A mower's top link pulls on a forked bracket, and this piece is the fork's right half. Measure from the neck, the line where the face towards the right leg changes from upright to the leg's slope, 34.5° from vertical, and from the piece's middle fore and aft. The 19 mm link pin goes 64.5 mm above the neck, either 13 mm ahead of the middle or 20 mm behind it. Two M12 bolts join the leg, 19 mm down the slope and 17 mm ahead, and 73 mm down and 24 mm behind. The leg's front and rear flanges turn in round the piece, which must lie on the 92 mm wide flat between their bends, 46 mm to each side of the middle. A cross-plate 84 mm wide and 6.35 mm thick ties the piece to its opposite half, 52 mm away, from 4 mm above the neck. The pin pulls forward with up to 1,200 N when the mower is carried over rough ground. It lives outdoors, and 1,000 are made a year.

The piece has to turn from upright to the leg's slope, so I make it from one plate with one bend of 34.5°. It is 9.53 mm S235, laser cut, bent at 12 mm inside radius, then welded to the cross-plate and powder coated.

Strength is not the limit. The pull gives 1,200 × 64.5 = 77 N·m at the neck, and across a 90 mm wide plate that is only 6 MPa. The thickness gives the pin holes length to wear on.

The 19.5 mm pin holes keep 13.5 mm of steel between them and at least 15 mm to the edges.

The upper bolt hole's edge lies less than 9 mm from the bend and would be drawn out of round if cut flat. Both 13 mm bolt holes are therefore drilled after bending. The sloping skirt is 105 mm long, which leaves about 36 mm below the lower bolt's centre.

The model, in CadQuery:

```python
"""Right cheek.

x runs to the rear, with the piece's middle at x = -267; y runs up from the neck;
z runs from the cross-plate's side towards the right leg.
In the constants, y is this x, and z is the height above the ground, where the neck is at NECK_Z.
"""

import math
import cadquery as cq

SKIN = 3.42
LIGHT = 4.76
PLATE = 6.35
CHEEK = 9.53
RADIUS = {SKIN: 4, LIGHT: 5, PLATE: 8, CHEEK: 12}
CLEAR = {6: 6.6, 8: 9, 10: 11, 12: 13, 16: 18}  # clearance holes
LUG_X = [-272, -164, 338, 446]
LEAN = 34.5
KNEE_Z = 324
KNEE_X = (LUG_X[2] - LUG_X[0] - PLATE) / 2 - LIGHT
FORK = 52
LEG_L = (KNEE_X - FORK / 2 - CHEEK) / math.sin(math.radians(LEAN))
NECK_Z = KNEE_Z + LEG_L * math.cos(math.radians(LEAN))
CHEEK_Y, CHEEK_W, CHEEK_TOP, CHEEK_SKIRT = -267, 90, 800, 105
TOP_HOLES, TOP_HOLE_D = [(-247, 769), (-280, 769)], 19.5
TOP_BOLTS = [(-284, 19), (-243, 73)]  # y, and down the leg from the neck

back = RADIUS[CHEEK] * math.tan(math.radians(LEAN / 2))
h = CHEEK + RADIUS[CHEEK]  # height of the bend's axis
sin, cos = math.sin(math.radians(LEAN)), math.cos(math.radians(LEAN))

ear = (
    cq.Workplane("XY", origin=(CHEEK_Y, back, 0))
    .box(CHEEK_W, CHEEK_TOP - NECK_Z - back, CHEEK, centered=(True, False, False))
    .faces(">Y")
    .edges("|Z")
    .fillet(18)
    .pushPoints([(y - CHEEK_Y, z - NECK_Z - back) for y, z in TOP_HOLES])
    .circle(TOP_HOLE_D / 2)
    .cutBlind(CHEEK)
)

zone = (
    cq.Workplane("XZ", origin=(CHEEK_Y, back, 0))
    .center(0, CHEEK / 2)
    .rect(CHEEK_W, CHEEK)
    .revolve(LEAN, (0, h - CHEEK / 2, 0), (-1, h - CHEEK / 2, 0))
)

skirt = cq.Plane(
    origin=(CHEEK_Y, back - h * sin, h * (1 - cos)),
    xDir=(-1, 0, 0),
    normal=(0, sin, cos),
)
flat = (
    cq.Workplane(skirt)
    .box(CHEEK_W, CHEEK_SKIRT, CHEEK, centered=(True, False, False))
    .faces("<Y")
    .edges("not |X")
    .fillet(10)
    .pushPoints([(CHEEK_Y - y, down - back) for y, down in TOP_BOLTS])
    .circle(CLEAR[12] / 2)
    .cutBlind(CHEEK)
)

result = ear.union(zone).union(flat)
```
